Under a robot's flange hangs a ladle on a level shank, tilted by a motor and reducer. One upright piece must carry both. Heights run down from the top of the adapter plate.

1. Adapter: 20 mm thick and 146 mm wide; the piece hangs from its front edge.
2. Tilt axis: level, 150 mm down, square to that edge.
3. Motor, behind: 130 mm square, spigot 110 mm by 5 mm, four M8 screws on a 145 mm circle. Its joint must be sealed.
4. Reducer, in front: 190 mm flange, spigot 54 mm by 6 mm, eight M8 screws on a 172 mm circle. The motor's input gear, 34 mm across, passes through to it.
5. The two faces may lie 20 to 30 mm apart.
6. A sheet hood over the motor, 220 mm wide inside, fastens to the piece's sides.
7. Loads: 62 N m from the ladle's overhang, and up to 850 N m about the tilt axis if the cup jams.
8. Nothing lower than 280 mm. Furnace heat; 3,000 a year.

Both units need flat, parallel faces and spigots in line, so I start from ground S235 plate. It is cut to outline by laser, then drilled and bored.

The plate is 25 mm thick. From behind, a 110 mm seat goes in 7 mm, its mouth widened for an O-ring. The remaining 18 mm are bored 54 mm right through, which centres the reducer and passes the gear.

The outline is 150 mm wide at the adapter, 220 mm where it meets the hood, and ends 250 mm down. Two M6 threads in each side edge take the hood.

Four M10 screws in a row, 10 mm down, enter the adapter's edge. The overhang pries on a lever of only 10 mm, so each carries 62 / 0.010 / 4 = 1.6 kN. In a jam the outer screws see 850,000 × 54 / 6,480 = 7.1 kN across them, about 120 MPa in the thread's section.

The model, in FreeCAD:

```python
"""Tool bulkhead. z points up from the top of the adapter plate; x runs forward from the flange's axis, which lies 104 mm behind the adapter's front edge."""

import math
import FreeCAD as App
import Part
from FreeCAD import Vector

SHANK_BELOW = 150  # from the tool flange to the ladle's axis
LEAD_IN = 0.8
PITCH = {4: 0.7, 5: 0.8, 6: 1, 8: 1.25, 10: 1.5, 12: 1.75, 16: 2, 20: 2.5}
CLEARANCE = {4: 4.5, 5: 5.5, 6: 6.6, 8: 9, 10: 11, 12: 13.5, 16: 17.5}

FORWARD = Vector(1, 0, 0)


def polar(r, angle):
    return r * math.cos(math.radians(angle)), r * math.sin(math.radians(angle))


def ring(r, count, first=0):
    return tuple(polar(r, first + 360 * k / count) for k in range(count))


def thread_depth(d, length, grip):
    return math.ceil(length - grip + 1.6 * PITCH[d])


def tapped(at, inward, d, depth):
    """A blind tapped hole. Its depth is that of its thread."""
    tip = (d - PITCH[d]) / 2
    drill_depth = depth + 2.5 * PITCH[d]
    return [
        Part.makeCylinder(d / 2, depth, at, inward),
        Part.makeCylinder(tip, drill_depth - depth, at + inward * depth, inward),
        Part.makeCone(tip, 0, 0.6 * tip, at + inward * drill_depth, inward),
    ]


def seat(at, d, depth, mouth=LEAD_IN):
    """A machined bore with a lead-in."""
    r = d / 2
    return [
        Part.makeCone(r + mouth, r, mouth, at, FORWARD),
        Part.makeCylinder(r, depth - mouth, at + FORWARD * mouth, FORWARD),
    ]


SMALL_FLANGE = 12
SMALL_SPIGOT = 110
SMALL_CIRCLE = 145
SMALL_SCREW = (8, 25)
J6_SPIGOT = 54
J6_CASE_SPOTS = ring(86, 8, 22.5)
J6_CASE_D = 8
TOOL_GRIP = 20
BULKHEAD = 104
BULKHEAD_T = 25
HOOD_HALF = 110
CORD = 1.5  # of an O-ring that the mating spigot squeezes 18% into the lead-in

BULKHEAD_OUTLINE = [(-75, 0, 4), (-HOOD_HALF, -60, 20), (-HOOD_HALF, -212, 20), (-80, -250, 20),
                    (80, -250, 20), (HOOD_HALF, -212, 20), (HOOD_HALF, -60, 20), (75, 0, 4)]

points = [Vector(BULKHEAD, y, z) for y, z, r in BULKHEAD_OUTLINE]
bulkhead = Part.Face(Part.makePolygon(points + points[:1])).extrude(FORWARD * BULKHEAD_T)
for radius in (20, 4):
    corners = [Vector(BULKHEAD + BULKHEAD_T / 2, y, z) for y, z, r in BULKHEAD_OUTLINE if r == radius]
    edges = [e for e in bulkhead.Edges if any(e.CenterOfMass.distanceToPoint(c) < 0.01 for c in corners)]
    bulkhead = bulkhead.makeFillet(radius, edges)

# Motor spigot and J6 spigot, on the tilt axis
bulkhead = bulkhead.cut(seat(Vector(BULKHEAD, 0, -SHANK_BELOW), SMALL_SPIGOT, 7, 1.4 * CORD))
bulkhead = bulkhead.cut(seat(Vector(BULKHEAD + 7, 0, -SHANK_BELOW), J6_SPIGOT, BULKHEAD_T - 7))

holes = []

# Motor screws
d, length = SMALL_SCREW
for y, z in ring(SMALL_CIRCLE / 2, 4, 45):
    holes += tapped(Vector(BULKHEAD, y, z - SHANK_BELOW), FORWARD, d, thread_depth(d, length, SMALL_FLANGE))

# Tilt case screws, tapped through
for y, z in J6_CASE_SPOTS:
    holes.append(Part.makeCylinder(J6_CASE_D / 2, BULKHEAD_T, Vector(BULKHEAD, y, z - SHANK_BELOW), FORWARD))

# Bulkhead screws
for y in (-54, -18, 18, 54):
    holes.append(Part.makeCylinder(CLEARANCE[10] / 2, BULKHEAD_T, Vector(BULKHEAD, y, -TOOL_GRIP / 2), FORWARD))

# Hood screws
for side in (-1, 1):
    for z in (-45, 45):
        at = Vector(BULKHEAD + BULKHEAD_T / 2, side * HOOD_HALF, 10 - SHANK_BELOW + z)
        holes += tapped(at, Vector(0, -side, 0), 6, thread_depth(6, 12, 3))

result = bulkhead.cut(holes).removeSplitter()
Part.show(result)
```
